- Job: let the remote control's infrared light reach a receiver inside an air conditioner, and hide the receiver from view.
- It closes a hole in a cover 1.4 mm thick. The hole is 17 × 20 mm, with corners of 1.5 mm radius.
- The cover's outside is part of a cylinder of 210 mm radius, curved along the hole's 20 mm side. Measured from the line where the cylinder touches its tangent plane, the hole runs from 15 to 35 mm. Its walls stand square to that plane.
- Room behind the cover: 1.3 mm beyond the hole's far edge, where the casing begins. Towards the line, a neighbouring lens begins at 12.5 mm. Beside one of the hole's 20 mm sides, a screw boss on the cover begins 1.8 mm from the edge.
- Its outside must be flush with the cover. Fingers and cleaning cloths touch it.
- Indoors; 300,000 a year.

A dark-tinted polycarbonate does both jobs: it passes infrared and looks nearly black. It also stands up to pushing fingers. The window is injection moulded.

The pane is 16.8 × 19.8 mm, which leaves 0.1 mm all round in the hole. Its face has the cover's own 210 mm radius, taken at the hole's place on the curve, so it sits flush from edge to edge.

A flange 1.2 mm thick lies against the back of the cover. It stops the pane at the right depth and gives a land for glue. It laps about 1.5 mm on most sides, but only just under 1.3 mm at the far edge, where the casing begins. On the other side it stays 1 mm short of the neighbouring lens. It passes the screw boss with 0.3 mm to spare.

The part in OpenSCAD (millimetres):

```openscad
// Receiver window.
//
// The x axis is the line where the cover touches its tangent plane.
// The hole lies at negative y, and z points into the casing.

$fn = 96;

BELLY_R = 210;
COVER_T = 1.4;
WINDOW_AT = [15.5, -25];
WINDOW = [17, 20];
ARC_STEPS = 32;

function polar(radius, angle, centre = [0, 0]) =
    centre + radius * [cos(angle), sin(angle)];

function arc(radius, from, to, centre = [0, 0]) =
    [for (i = [0 : ARC_STEPS]) polar(radius, from + (to - from) * i / ARC_STEPS, centre)];

// A strip that follows the cover's curve, from depth near to depth far behind its outside.
module belly(y0, y1, near, far, x0, x1) {
    first = asin(y0 / BELLY_R) - 90;
    last = asin(y1 / BELLY_R) - 90;
    centre = [0, BELLY_R];
    outer = BELLY_R - near;
    inner = BELLY_R - far;

    translate([x0, 0, 0])
        rotate([90, 0, 90])
            linear_extrude(x1 - x0)
                polygon(concat(
                    arc(outer, first, last, centre),
                    arc(inner, last, first, centre)
                ));
}

size = WINDOW;

x = WINDOW_AT[0];
y = WINDOW_AT[1];
x0 = x - size[0] / 2 - 1.5;
x1 = x + size[0] / 2 + 1.5;
y0 = y - size[1] / 2 - 1.5;
y1 = y + size[1] / 2 + 1.5;

union() {
    intersection() {
        translate([x, y, 0])
            linear_extrude(8)
                offset(r = 1.4) offset(delta = -1.4)
                    square([size[0] - 0.2, size[1] - 0.2], center = true);
        belly(y0, y1, 0, COVER_T + 0.5, x0, x1);
    }
    belly(y0, y1, COVER_T, COVER_T + 1.2, x0, x1);
}
```
